Between samples, eight needles purge their lines into this part. It rides behind a vial tray on a moving carrier, and is also the tray's back stop while the tray is set down on its pegs.

From the carrier's top face, and from the line of the needles:
- Needles: 1.6 mm, eight at 22 mm pitch; their tips come down to 11.2 mm.
- Tray: 190 mm wide, its back edge 13.5 mm in front of the needle line. Two 6 mm pegs on the carrier hold it, in 6.4 mm holes.
- Carrier: 7.94 mm thick, with two countersunk M4 holes 12.5 mm behind the line, 35 mm either side of the middle.
- Outlet: an M12x1 hose barb with 6 mm of thread, on the needle line, 60 mm to one side, pointing down through a 17 mm hole.
- Room above: parts pass over at 41 mm.

It catches buffer and dilute acid and moves at 50 mm/s. One per system, 200 a year.

Polypropylene stands the acids and buffers. At 200 a year a mould wouldn't pay, so the trough is milled from plate.

The channel is 14 mm wide and 176 mm long. The needles span 154 mm, which leaves 11 mm beyond each end one. Its floor lies 7 mm up: thick enough for the barb's 6 mm thread, and 4 mm below the needle tips. With a height of 28 mm, the tips purge 17 mm below the rim, so little splashes out.

The walls differ on purpose. The front one is 6 mm and stands 0.5 mm behind the tray, over the tray's full 190 mm. It is a stop only while the tray is set down: once on its pegs, the tray can slide back just 0.2 mm and doesn't touch the wall. The rear one is 11.5 mm, because the two M4 threads rise into it from below, 13 mm deep, without reaching the wet channel.

The floor is flat, which is simple to mill. A film of liquid stays behind after draining, and the next rinse has to carry it off.

The part in CadQuery (millimetres):

```python
"""Rinse trough. z counts from the carrier's top face. The needle line lies at x = -112.5, and the tray in front of it, toward +x."""

import cadquery as cq

TAP_DRILL = {3: 2.5, 4: 3.3, 5: 4.2, 6: 5, 8: 7, 10: 8.5, 12: 11}
PITCH = {3: 0.5, 4: 0.7, 5: 0.8, 6: 1, 8: 1, 10: 1.5, 12: 1}  # M8 and M12 are fine threads; the hose barb has M12x1

LONG = 225
ROW_PITCH = 18
ROWS = 12
TRAY_W = 190
TRAY_L = 225
TRAY_MIDDLE = LONG / 2 - (ROWS - 1) * ROW_PITCH / 2
TROUGH_FRONT, TROUGH_REAR, TROUGH_H, TROUGH_ROOM, TROUGH_FLOOR = TRAY_MIDDLE - TRAY_L / 2 - 0.5, -131, 28, (14, 176), 7  # the needles purge into it; it is also the tray's back stop while that is set down
TROUGH_SCREWS = [(TROUGH_REAR + 6, y) for y in (-35, 35)]
TROUGH_DRAIN = (-LONG / 2, 60)


def slab(w, l, z0, z1, at, r):
    return (
        cq.Workplane("XY", origin=(*at, z0))
        .rect(w, l)
        .extrude(z1 - z0)
        .edges("|Z")
        .fillet(r)
    )


def drill(d, places, depth):
    """Holes to cut upward from the underside."""
    return cq.Workplane("XY").pushPoints(places).circle(d / 2).extrude(depth)


def tap(size, places, depth):
    """A blind thread, with the tap drill running on three pitches under it."""
    return drill(size, places, depth).union(drill(TAP_DRILL[size], places, depth + 3 * PITCH[size]))


trough = (
    slab(TROUGH_FRONT - TROUGH_REAR, TRAY_W, 0, TROUGH_H, ((TROUGH_FRONT + TROUGH_REAR) / 2, 0), r=3)
    .cut(slab(*TROUGH_ROOM, TROUGH_FLOOR, TROUGH_H, (-LONG / 2, 0), r=6))
    .cut(drill(12, [TROUGH_DRAIN], TROUGH_FLOOR))
    .cut(tap(4, TROUGH_SCREWS, 13))
)

result = trough
```
